Forty arms a year for a quadcopter. X runs out from the body's axis; heights count from the guard plate's top face, and the plate is 2 mm thick.

- Hub: a slot 3.5 mm wide from X 33.5 to 42; beyond it one cheek alone runs on to X 66. A ledge at -29 carries the arm all the way. M3 cross bolts at (46, -8) and (61, -22) draw the arm against the cheek.
- The arm also keys the guard (slot 9.4 x 3.4 mm at X 42) and a collar above it (pocket 6 x 3.6 mm, 6.6 mm deep).
- Motor seat: 33 mm across, centred at X 218, underside at -5.5. M3 cross bolts at X 204 and 232, height -11.
- Tip block: slot 3.5 mm wide, from X 355 to 366.5. M3 cross screw at (361, -9.5). The guard rests on the arm here.
- A speed controller, 48 x 25 mm, is strapped flat to one side from X 68.

Loads: 10 N of thrust upwards at the motor, or 15 N upwards at X 372, through the tip block. Keep it light and out of the downwash.

Both loads bend the arm upwards, so I stand a thin strip on edge. It is routed from 3 mm phenolic laminate, which fits the 3.5 mm slots with play and shows the downwash only its edge.

The arm is 27 mm deep in the hub and tapers to 11.5 mm at the motor, following the bending moment. The worst place is beside the slot just inboard of the motor. There 15 N × 190 mm = 2.9 N m acts on about 450 mm⁴, which gives 40 MPa, against roughly 100 MPa for the sheet. Slots and round holes sit near mid-depth, where bending stress is low.

The top edge dips to -5.5 for a level seat under the motor, runs on down to about -7, and rises again to meet the guard at the tip. A tenon 5 mm long stands 6 mm above the guard's top face, so one feature locates guard and collar. Bolt holes are 3.2 mm, a close fit, since these bolts place the arm.

The model, in build123d:

```python
"""Arm. Drawn flat: X along the arm, Y its height."""

from build123d import *

M3_CLOSE = 3.2
GUARD_T = 2
ARM_T, ARM_ROOT, ARM_END, ARM_R = 3, 34, 366, 1.2
ARM_TOP, ARM_ROOT_BOTTOM, ARM_BOTTOM = -GUARD_T, -29, -17
ARM_SEAT_Z, ARM_DIP_Z = -5.5, -7
ARM_TOP_LINE = [(130, ARM_TOP), (200, ARM_SEAT_Z), (240, ARM_SEAT_Z), (325, ARM_DIP_Z), (350, ARM_TOP)]
ARM_TAPER = (80, 180)
ARM_SLOT, ARM_SLOTS = (20, 4.5), [(148, -9), (174, -10), (252, -11), (278, -11.5), (304, -12)]
ARM_ROOT_HOLES = [(83, -16, 13), (103, -15, 10)]
ARM_BOLTS = [(46, -8), (61, -22)]
TENON_AT, TENON_L, TENON_H = 42, 5, 6  # keys guard and collar to the arm
TIP_FROM = 355
TIP_CROSS = (361, -9.5)
MOTOR_AT = 218
SEAT_LUGS = (-14, 14)
SEAT_BOLT_Z = -11
CHEEK_TO = 66

near, far = TENON_AT - TENON_L / 2, TENON_AT + TENON_L / 2
with BuildPart() as arm:
    with BuildSketch() as side:
        with BuildLine():
            Polyline((ARM_ROOT, ARM_TOP), (near, ARM_TOP), (near, TENON_H), (far, TENON_H), (far, ARM_TOP), *ARM_TOP_LINE,
                     (ARM_END, ARM_TOP), (ARM_END, ARM_BOTTOM), (ARM_TAPER[1], ARM_BOTTOM),
                     (ARM_TAPER[0], ARM_ROOT_BOTTOM), (ARM_ROOT, ARM_ROOT_BOTTOM), close=True)
        make_face()
        fillet([v for v in side.vertices() if v.X < CHEEK_TO or v.X > TIP_FROM], ARM_R)
        fillet([v for v in side.vertices() if CHEEK_TO < v.X < TIP_FROM], 10 * ARM_T)
        with Locations(*ARM_SLOTS):
            SlotOverall(*ARM_SLOT, mode=Mode.SUBTRACT)
        for x, height, d in ARM_ROOT_HOLES:
            with Locations((x, height)):
                Circle(d / 2, mode=Mode.SUBTRACT)
        with Locations(*ARM_BOLTS, TIP_CROSS, *[(MOTOR_AT + x, SEAT_BOLT_Z) for x in SEAT_LUGS]):
            Circle(M3_CLOSE / 2, mode=Mode.SUBTRACT)
    extrude(amount=ARM_T / 2, both=True)

result = arm.part
```
